This upright side of a child's push walker carries two wheels, one handle arm and a hand game. Positions are (forward of the rear axle, above the floor), in mm.

- M6 axles at (0, 48) and (250, 48). A wheel loads its axle with 91 N, 12 mm outboard.
- Arm on the inner face, on 8 mm sleeve nuts at (165.7, 231.5) and (131.9, 304.0), loaded with up to 223 and 314 N.
- Two 18 mm cross boards inside, centred 60 and 227 forward, from 31 to 96 high, with 4 mm screws 48 and 84 high.
- A 6 mm floor, underside 36 high, from 65 to 222 forward, reaching 4 mm into the panel.
- A sloping board against the front edge, on a line rising rearward at 65° from (272.8, 44.2). Its 3 x 25 screws enter 40 and 304 up that line.
- Game: an 8 mm stem travels a winding path, captive between a button and a knob 10 mm apart.
- Grooves: half the thickness at most.
- 20,000 a year.

The button and knob leave 10 mm, so 9 mm plywood gives the slider 1 mm of play. Plywood also resists splitting around the bolts: 314 N on an 8 mm sleeve bearing over 6 mm is 6.5 MPa.

The panel is routed from sheet, and one program cuts the outline and the game's path. The path is a 9 mm slot, 1 mm wider than the stem, with smooth bends and closed ends that stop the travel. Its edges are rounded by 1 mm, like the outline's.

The floor needs 4 mm of lap, so its groove is 4.5 mm deep, exactly half the sheet, and 6.5 mm wide. A 17 mm radius around the rear axle leaves about 14 mm of wood beside the 6.5 mm hole.

The cross boards' screws are countersunk in the outer face. The sloping board's screws enter the front edge, in 2.1 mm pilots on the middle of the thickness.

The part in FreeCAD (millimetres):

```python
"""Right panel. Its inner face lies on z = 0."""

from math import asin, atan2, cos, hypot, radians, sin
import FreeCAD as App
import Part
from FreeCAD import Vector

PLY = 9  # panels, arms and sloping board
EDGE = 1
FRAME_SCREW, BOARD_SCREW = (4, 35), (3, 25)
CLEAR, PILOT = {4: 4.5, 3: 3.5}, {4: 2.8, 3: 2.1}
SUNK = 0.3  # heads lie this far under the face
WHEELBASE = 250
TYRE_D = 96
AXLE_Z = TYRE_D / 2
AXLE_HOLE = 6.5
SLOPE, BOARD_FOOT = 65, (281, 48)
BOARD = App.Placement(
    Vector(BOARD_FOOT[0], 0, BOARD_FOOT[1]),
    App.Rotation(
        Vector(0, 1, 0),
        Vector(-cos(radians(SLOPE)), 0, sin(radians(SLOPE))),
        Vector(sin(radians(SLOPE)), 0, cos(radians(SLOPE))),
        "ZXY",
    ),
)
BOARD_SCREW_V = (40, 304)


def on_board(u, v, w=0):
    """A point of the board's frame, in the product's."""
    return BOARD.multVec(Vector(u, v, w))


def on_side(v, w):
    """The same as x and z, for the side panels."""
    point = on_board(0, v, w)
    return point.x, point.z


ARM_W = 36
ARM_BOLT_V = (215, 295)
ARM_BOLT_HOLE = 8.2
ARM_LINE = -PLY - ARM_W / 2  # w of the arm's middle: its front edge lies on the board
PANEL_FOOT_R = 17
PANEL_NOSE_V = (AXLE_Z - BOARD_FOOT[1] + (PLY + PANEL_FOOT_R) * cos(radians(SLOPE))) / sin(radians(SLOPE))
PANEL_ARCS = [(*on_side(PANEL_NOSE_V, -PLY - PANEL_FOOT_R), PANEL_FOOT_R), (*on_side(326, -PLY - 3), 3),
              (150, 306, 39), (-47, 316, -158), (191, 44, 203), (0, AXLE_Z, PANEL_FOOT_R)]
MAZE_W = 9
MAZE_ARCS = [(135, 222, 0), (124, 207.5, 17.5), (141.5, 172, -17), (117, 139, 22), (81, 164.5, -20), (64, 130.5, 16.5), (170.5, 93, -16), (158, 81, 0)]
REAR_X, CROSS_SCREW_Z = 60, (48, 84)
FRONT_X = 227
CROSS_T = 18
FLOOR_Z = 36
GROOVE_W = 6.5
GROOVE_DEEP = 4.5
FLOOR_PLAY = 0.5
FLOOR_X, FLOOR_LAP = (REAR_X + FRONT_X) / 2, GROOVE_DEEP - FLOOR_PLAY
FLOOR_L = FRONT_X - REAR_X - CROSS_T + 2 * FLOOR_LAP
CROSS_SCREWS = [(x, z) for x in (REAR_X, FRONT_X) for z in CROSS_SCREW_Z]


def tangent(a, b):
    """The ends of the straight that leads from arc a to arc b."""
    way = atan2(b[1] - a[1], b[0] - a[0]) - asin((b[2] - a[2]) / hypot(b[0] - a[0], b[1] - a[1]))
    return [Vector(x + r * sin(way), y - r * cos(way), 0) for x, y, r in (a, b)]


def run_of(arcs):
    """A line of arcs and their tangents."""
    straights = [tangent(a, b) for a, b in zip(arcs, arcs[1:] + arcs[:1])]
    edges = []
    for i, (x, y, r) in enumerate(arcs):
        start = straights[i - 1][1]
        end, following = straights[i]
        chord = end - start
        middle = Vector(x, y, 0) + Vector(chord.y, -chord.x, 0) * (r / chord.Length)
        edges.append(Part.Arc(start, middle, end).toShape())
        edges.append(Part.LineSegment(end, following).toShape())
    return Part.Wire(edges)


def plate(arcs, thickness):
    return Part.Face(run_of(arcs)).extrude(Vector(0, 0, thickness))


def sink_d(screw):
    return 2 * (screw[0] + SUNK)


def pilot_depth(screw, through):
    return screw[1] + SUNK - through + 0.5


# up one side of the maze's middle line and back along the other
maze = plate(
    [(x, y, MAZE_W / 2 + r) for x, y, r in MAZE_ARCS]
    + [(x, y, MAZE_W / 2 - r) for x, y, r in MAZE_ARCS[-2:0:-1]],
    PLY,
)

floor_groove = plate(
    [(FLOOR_X + side * FLOOR_L / 2, FLOOR_Z + GROOVE_W / 2, GROOVE_W / 2) for side in (-1, 1)],
    GROOVE_DEEP,
)

panel = plate(PANEL_ARCS, PLY).cut(maze)
face_edges = [edge for edge in panel.Edges if edge.BoundBox.ZLength < PLY / 2]
panel = panel.makeFillet(EDGE, face_edges).cut(floor_groove)

# holes through the outer face
holes = [Part.makeCylinder(AXLE_HOLE / 2, PLY, Vector(x, AXLE_Z, 0)) for x in (0, WHEELBASE)]
holes += [Part.makeCylinder(ARM_BOLT_HOLE / 2, PLY, Vector(*on_side(v, ARM_LINE), 0)) for v in ARM_BOLT_V]
sink_r = sink_d(FRAME_SCREW) / 2
for x, z in CROSS_SCREWS:
    holes.append(Part.makeCylinder(CLEAR[FRAME_SCREW[0]] / 2, PLY, Vector(x, z, 0)))
    holes.append(Part.makeCone(sink_r, 0, sink_r, Vector(x, z, PLY), Vector(0, 0, -1)))

# pilot holes in the edge under the board
inward = Vector(-sin(radians(SLOPE)), -cos(radians(SLOPE)), 0)
for v in BOARD_SCREW_V:
    holes.append(
        Part.makeCylinder(
            PILOT[BOARD_SCREW[0]] / 2,
            pilot_depth(BOARD_SCREW, PLY),
            Vector(*on_side(v, -PLY), PLY / 2),
            inward,
        )
    )

for hole in holes:
    panel = panel.cut(hole)

result = panel
Part.show(result)
```
